A desktop robot arm stands on a wooden plinth with a line of light round its foot. A frame over that line keeps the glare from people who look down on it. The frame is divided at the plinth's centre line. This piece makes one side, and turned over it must make the other.

Origin at the plinth's centre, x to the rear, y sideways:
- Below lies a clear light guide, 186 x 238 mm outside.
- Above lies a walnut top, 194 x 250 mm, which the frame must not overhang.
- The gap between them is 6 mm.
- Inside, x from -80 to 88 and y to ±108 stays free, but for corners rounded to 12 mm radius. At the rear a connector tray needs y to ±42.
- Screws of 3 mm pass at (-86.5, ±60), (-35, ±113.5) and (35, ±113.5).
- The frame is only clamped, in a dry living room.
- 40 pieces a year.

The piece is a flat, angular frame that fills a 6 mm gap and shows its edge under walnut. I rout it from 6 mm walnut-faced plywood and oil it. In solid wood one limb would have its grain running across it and could snap; crossed plies hold both ways. Both faces are veneered, because the piece is also used turned over.

The whole frame measures 192 x 248 mm. It overhangs the light guide by 3 mm in front and 5 mm at the sides, which hides the lit edge from above, and stays 1 mm inside the top all round.

The front and side limbs are 16 mm wide and the rear one 8 mm, up to the free room inside. The rear limb ends at y = 42.3, just clear of the tray. At the front each half stops 0.75 mm short of the centre line.

Three 4 mm holes give the 3 mm screws some play, so the layers can be lined up before tightening.

The model, in CadQuery:

```python
"""Shade."""

import cadquery as cq

PLY = 6
SHADE_X = 192
SHADE_Y = 248
SHADE_SEAM = 1.5
ROOM_X, ROOM_Y, ROOM_R = (-80, 88), 216, 12  # inside the rings
BAY_Y = 84
STACK_SCREWS = [(x, s * y) for x, y in ((-86.5, 60), (-35, 113.5), (35, 113.5)) for s in (-1, 1)]
WOOD_CLEAR = 4


def room(height):
    """The room inside the ring, with round corners."""
    return (
        cq.Workplane("XY", origin=(sum(ROOM_X) / 2, 0, 0))
        .box(ROOM_X[1] - ROOM_X[0], ROOM_Y, height, centered=(True, True, False))
        .edges("|Z")
        .fillet(ROOM_R)
    )


def open_ring(x, y, height):
    """A frame round the room, open at the rear for the tray."""
    bay = cq.Workplane("XY").box(x, BAY_Y + 0.6, height, centered=(False, True, False))
    return (
        cq.Workplane("XY")
        .box(x, y, height, centered=(True, True, False))
        .edges("|Z")
        .fillet(1)
        .cut(room(height))
        .cut(bay)
        .faces(">Z")
        .workplane(origin=(0, 0, 0))
        .pushPoints(STACK_SCREWS)
        .hole(WOOD_CLEAR)
    )


def make_shade():
    """The half at negative y, its underside on z = 0; the other half is the same, turned over."""
    other_half = cq.Workplane("XY", origin=(0, -SHADE_SEAM / 2, 0)).box(
        2 * SHADE_X, SHADE_Y, PLY, centered=(True, False, False)
    )
    return open_ring(SHADE_X, SHADE_Y, PLY).cut(other_half)


result = make_shade()
```
